- Roofs the paraffin oven of a tissue processor: it covers three open wax baths, holds their heat in and guides the outer sides of the two outer baths.
- Datum: top face of the oven floor, on its middle line, in the plane of the frame's front. x runs across, y back, z up.
- Baths stand at x = -162, 0 and 162. Each is 155 mm wide and 112 mm high, reaches from y = 35 to 309 and slides out forward.
- The floor, stainless 316 sheet, is flat to x = ±252 and from y = -2 to 312. There its rear wall begins to bend up. A flap shuts the front.
- Bath stops swing just ahead of y = -1 and hang down to z = 105.
- A deck lies at z = 126. Foam 8 mm thick must fit between it and this part.
- Wax is at 60 °C, the heater below at up to 85 °C. The only load is the foam.
- 400 a year.

The baths need a roof and two side guides, and the floor and flap already close the other faces. One stainless sheet with two bends does this. It is laser-cut and bent, which suits 400 a year without tooling, and its lower edges can be welded to the stainless floor. Sliding baths would scratch a painted sheet.

- **Width 483 mm:** with 1.21 mm sheet the inside is 480.6 mm. The baths span 479 mm, so each outer bath runs 0.8 mm from the wall that guides it.
- **Height 116 mm:** this leaves 2.8 mm above the bath rims. With 8 mm of foam on top the stack is 124 mm, about 2 mm under the deck.
- **Length 312.1 mm:** the front edge stays 1.1 mm behind the swinging stops. The rear edge ends where the floor starts to bend, so both legs stand on flat metal.

The ends stay open, so no corners need closing.

The model, in OpenSCAD:

```openscad
// Oven hood. The brief's datum lies at x = 0, y = FRONT, z = OVEN_Z.

$fn = 96;

PANEL_T = 1.21;
FRAME_T = 1.9;
FRONT = 50;
OVEN_Z = 657;
OVEN_TOP = 773;
OVEN_W = 241.5;
OVEN_BACK = 364;
eps = 0.01;


// An arch down to the given z, its top corners of radius r about the centres of the bends.
module arch(r, bottom) {
    x = OVEN_W - 2 * PANEL_T;
    z = OVEN_TOP - 2 * PANEL_T;
    hull() {
        for (side = [-1, 1])
            translate([side * x, z]) circle(r);
        translate([-x - r, bottom]) square([2 * (x + r), z - bottom]);
    }
}


// A level sheet with a flange down each side, bent square with an inside radius of PANEL_T.
module hood() {
    translate([0, OVEN_BACK - FRAME_T, 0])
        rotate([90, 0, 0])
            linear_extrude(OVEN_BACK - FRAME_T - FRONT)
                difference() {
                    arch(2 * PANEL_T, OVEN_Z);
                    arch(PANEL_T, OVEN_Z - eps);
                }
}


hood();
```
